Food in a round-bottomed wok is turned over by a blade at the end of a spinning stem. A separate scraper cleans the surface, so this piece must come close to the pot without touching it.

- The pot has a flat floor of 75 mm radius, then a bowl of 218 mm radius centred 204.7 mm above the floor.
- The stem's axis leans 18 degrees and crosses the pot's axis 304.7 mm above the floor. Lengths along the stem count from this crossing.
- The stem is 14 mm thick and ends at 263 mm.
- It spins at 120 rpm against the arm that carries it, with up to 8.5 N m.
- Keep at least 3 mm from the pot in every position.
- Hot oil, salt and acid sauces; washed daily. Quantity: 200 a year.

The lean makes one side of the blade sweep the floor while the other passes the bowl's wall. A straight edge at 303 mm would dig 5 mm into the floor with its corner, so the lower edge is an arc through 303 mm on the axis and 283 mm at 70 mm to either side. It passes 10 mm over the floor and about 4 mm from the wall.

The blade is 140 mm wide. If a lump catches one corner, 8.5 N m becomes 8.5 / 0.07 = 121 N there. Beside the stem, 63 mm further in, that is a moment of 7.6 N m. The stem holds only 24 mm of the blade's height, so in 3 mm plate one side may see up to 7600 / (24 x 3² / 6) = 212 MPa, and 304 yields at about 210. That leaves no margin, and a jam could bend the blade. So the plate is 4 mm thick, which brings this down to 7600 / (24 x 4² / 6) = 119 MPa.

It is laser-cut from 304 stainless, flat, with no folds to trap food. A slot 14.2 mm wide takes 24 mm of the stem, which is welded in along both sides and across its end, so that no seam stays open to food. Four 12 mm holes let sauce pass through.

The part in FreeCAD (millimetres):

```python
"""Paddle. y runs down the stem from where its axis crosses the pot's axis; the blade turns over what the scraper lifts, 10 above the floor."""

import FreeCAD as App
import Part
from FreeCAD import Vector


def grid(us, vs):
    return [(u, v) for u in us for v in vs]


KNEE_L = 110
PADDLE_W = 140
PADDLE_REACH = 303
STEM_FROM = KNEE_L + 3
PADDLE_STEM = [(20, 50), (14, 100)], [(12, 40), (0, 110)]

half, stem_end = PADDLE_W / 2, STEM_FROM + sum(length for _, length in PADDLE_STEM[0])

arc = Part.Arc(
    Vector(-half, PADDLE_REACH - 20, -2),
    Vector(0, PADDLE_REACH, -2),
    Vector(half, PADDLE_REACH - 20, -2),
).toShape()
sides = Part.makePolygon([
    Vector(half, PADDLE_REACH - 20, -2),
    Vector(half - 6, PADDLE_REACH - 48, -2),
    Vector(16, stem_end - 24, -2),
    Vector(-16, stem_end - 24, -2),
    Vector(6 - half, PADDLE_REACH - 48, -2),
    Vector(-half, PADDLE_REACH - 20, -2),
])
blade = Part.Face(Part.Wire([arc] + sides.Edges))
p = blade.extrude(Vector(0, 0, 4))  # 4 thick, so that a lump caught at one corner doesn't bend it

cuts = [Part.makeBox(14.2, 40, 4, Vector(-14.2 / 2, stem_end - 40, -2))]
for x, y in grid((-44, -24, 24, 44), (PADDLE_REACH - 30,)):
    cuts.append(Part.makeCylinder(6, 4, Vector(x, y, -2)))
p = p.cut(cuts)

result = p
Part.show(result)
```
